A drip tray for engine oil lies over two of the screws that hold a roller lane down. A fitter must get at them without taking the tray out, and the tray must still hold oil up to its rim.

Take the rim as zero. Over each screw the tray's floor, 1.5 mm steel sheet with a slight slope, has its underside 27 mm below the rim. You may cut the floor to suit. The screws are M10 with heads 16 mm across; head and hexagon key both pass through. A stock rubber plug for a 20 mm bore closes the way afterwards. No load beyond a knock from the key. Two trays a vehicle, 160 pieces a year.

The hole over the screw needs a wall as high as the rim; then oil can stand round it without running down. A short piece of tube, welded into the floor, is that wall.

The plug fixes the bore at 20 mm, which also lets the 16 mm screw head through with 2 mm to spare all round. The outside is 25 mm. The 2.5 mm wall stands a knock from the key, and does not burn away when it is welded to 1.5 mm sheet.

At 30 mm long, with its top level with the rim, the tube comes out 3 mm below the floor. That leaves an edge for an oil-tight weld all round and covers the floor's slope.

S235 tube is sawn to length. It needs no machining, since the soft plug seals on the bore as it comes.

The part in build123d (millimetres):

```python
"""Tray collar."""

from functools import cache
from build123d import *

COLLAR_D = 25
COLLAR_BORE = 20
COLLAR_L = 30


def turned(*points):
    """Half the section of a round piece, from (diameter, z) points."""
    with BuildSketch(Plane.XZ) as section:
        Polygon(*[(d / 2, z) for d, z in points], align=None)
    return section.sketch


def sleeve(outer, inner, length, z=0):
    with BuildPart() as p:
        revolve(turned((inner, z), (outer, z), (outer, z + length), (inner, z + length)), Axis.Z)
    return p.part


@cache
def make_tray_collar():
    """Lets a key reach one of the lane's bolts, and keeps the oil back up to the tray's rim, which is z = 0."""
    return sleeve(COLLAR_D, COLLAR_BORE, COLLAR_L, -COLLAR_L)


result = make_tray_collar()
```
